A burn-in socket needs a floating seat that centres a dropped chip and then lowers it onto the contacts. Datum: centre of the board face, x lengthwise, z up, mm.

- Chip: 3 square, 0.75 to 1.0 thick, arriving up to 0.5 off centre.
- Contact tips: 0.2 thick, four a side at ±0.25 and ±0.75, 1.2 to 1.56 from centre, free height z6.1. The clamped chip must push them down by 0.3; during loading they must not touch it.
- Stops: holder walls at z4.6 below; two Ø1 shafts at x±10.5, z6.5 above, reached through gaps 2 wide at y±4.5.
- Guide posts Ø1.2 at (±3,±3), up to z6.8, with lifting springs Ø1.8 round them.
- Centre probe: Ø1, plunger Ø0.6.
- Latch fingers 1 wide come down along x from both ends onto the chip.
- Lowered cover: underside of its funnel at z10.5, opening 4.8 square.
- 150 °C; 20,000 a year.

The stops and the tips fix the heights. Lowered onto the holder, the floor lies at z 5.8, so the tips stand 0.3 mm proud for the chip to push down. Two rails, 1 mm thick, let the nest rise 0.4 mm before they meet the shafts. The floor is then 0.1 mm above the tips, and the chip lands on plastic.

The pocket is 3.1 mm square and straight for 0.3 mm. Above it a 15° lead-in opens to 5.1 mm, wider than the cover's funnel, so with the two centred no ledge catches the chip.

Lanes 0.25 mm wide keep each 0.2 mm tip under its pad. They flare to 0.4 mm underneath to find the tips at assembly. Gaps of 1.2 mm let the latch fingers in, and flare outward to steer them.

It is injection-moulded in PEI for the heat. Pocket and lead-in open upward, lanes and post bores downward, so the tool needs no slides.

CAD program (FreeCAD, mm):

```python
"""Nest."""

import math

import FreeCAD as App
import Part
from FreeCAD import Vector

DRAFT = 0.5
PLAY = 0.1  # a side, between mouldings
SEAM = 0.05  # a side, between pieces that locate each other
PITCH = 0.5
GUIDE_XY, GUIDE_D, GUIDE_Z = 3, 1.2, 6.8  # posts on which the nest floats
NEST, NEST_H, NEST_Z, SEAT_Z, SEAT_HOLE = 9, 5.2, 4.6, 5.8, 2.1
POCKET, POCKET_H, LEAD_ANGLE = 3.1, 0.3, 15  # takes the JEDEC MO-220 body
GAP_W, GAP_L, GAP_MOUTH = 1.2, 5.4, 2.2  # for the fingers of the latches; too narrow for a corner of the chip
LANE_X, LANE_L, LANE_W, LANE_MOUTH, LANE_LEAD = 1.35, 0.7, 0.25, 0.4, 0.3
RAIL_L = 22.4
RAIL_W = 1.5
RAIL_T = 1


def corners(x, y):
    return [(x, y), (-x, y), (-x, -y), (x, -y)]


def centred_box(length, width, height, z, y=0):
    return Part.makeBox(length, width, height, Vector(-length / 2, y - width / 2, z))


def polygon(points, z):
    """Closed wire through the points, at height z."""
    return Part.makePolygon([Vector(x, y, z) for x, y in points + points[:1]])


def rounded_square(size, radius, z):
    c = size / 2 - radius
    arcs = [Part.makeCircle(radius, Vector(x, y, z), Vector(0, 0, 1), 90 * i, 90 * i + 90)
            for i, (x, y) in enumerate(corners(c, c))]
    edges = []
    for i, arc in enumerate(arcs):
        following = arcs[(i + 1) % 4]
        edges += [arc, Part.makeLine(arc.Vertexes[-1].Point, following.Vertexes[0].Point)]
    return Part.Wire(edges)


def gap_outline(grow, z):
    """Outline of the gaps, with every side moved outward by grow."""
    flare = math.atan2(GAP_MOUTH - GAP_W, NEST - GAP_L)
    x1, y1 = GAP_L / 2 - grow * math.tan(flare / 2), GAP_W / 2 + grow
    x2 = NEST / 2 + grow
    y2 = y1 + (x2 - x1) * math.tan(flare)
    return polygon([(x2, -y2), (x2, y2), (x1, y1), (-x1, y1),
                    (-x2, y2), (-x2, -y2), (-x1, -y1), (x1, -y1)], z)


def nest_openings():
    """The room that the guide posts, the probe and the contact tips take in the nest."""
    x = LANE_X - LANE_L / 2
    profile = [(-LANE_MOUTH / 2, NEST_Z), (LANE_MOUTH / 2, NEST_Z),
               (LANE_W / 2, NEST_Z + LANE_LEAD), (LANE_W / 2, SEAT_Z),
               (-LANE_W / 2, SEAT_Z), (-LANE_W / 2, NEST_Z + LANE_LEAD)]
    wire = Part.makePolygon([Vector(x, y, z) for y, z in profile + profile[:1]])
    lane = Part.Face(wire).extrude(Vector(LANE_L, 0, 0))
    room = []
    for i in range(4):
        for j in range(4):
            place = lane.translated(Vector(0, (j - 1.5) * PITCH, 0))
            room.append(place.rotated(Vector(0, 0, 0), Vector(0, 0, 1), 90 * i))
    for x, y in corners(GUIDE_XY, GUIDE_XY):
        room.append(Part.makeCylinder(GUIDE_D / 2 + SEAM, GUIDE_Z + 2 * PLAY - NEST_Z, Vector(x, y, NEST_Z)))
    hole = centred_box(SEAT_HOLE, SEAT_HOLE, SEAT_Z - NEST_Z, NEST_Z)
    return hole.multiFuse(room)


# Block, and two rails that the shafts keep down
inset = NEST_H * math.tan(math.radians(2 * DRAFT))
block = Part.makeLoft([rounded_square(NEST, RAIL_T, NEST_Z),
                       rounded_square(NEST - 2 * inset, RAIL_T - inset, NEST_Z + NEST_H)], True, True)
rails = [centred_box(RAIL_L, RAIL_W, RAIL_T, NEST_Z, y) for y in (-NEST / 2, NEST / 2)]
nest = block.multiFuse(rails).removeSplitter()

# Pocket with its lead-in
nest = nest.cut(centred_box(POCKET, POCKET, POCKET_H, SEAT_Z))
low, high = SEAT_Z + POCKET_H, SEAT_Z + POCKET_H + NEST_H
half = POCKET / 2
wide = half + NEST_H * math.tan(math.radians(LEAD_ANGLE))
nest = nest.cut(Part.makeLoft([polygon(corners(half, half), low),
                               polygon(corners(wide, wide), high)], True, True))

# Gaps for the fingers, flared outward to steer them in
grow = NEST_H * math.tan(math.radians(DRAFT))
nest = nest.cut(Part.makeLoft([gap_outline(0, low), gap_outline(grow, high)], True, True))

nest = nest.cut(nest_openings())

result = nest
Part.show(result)
```
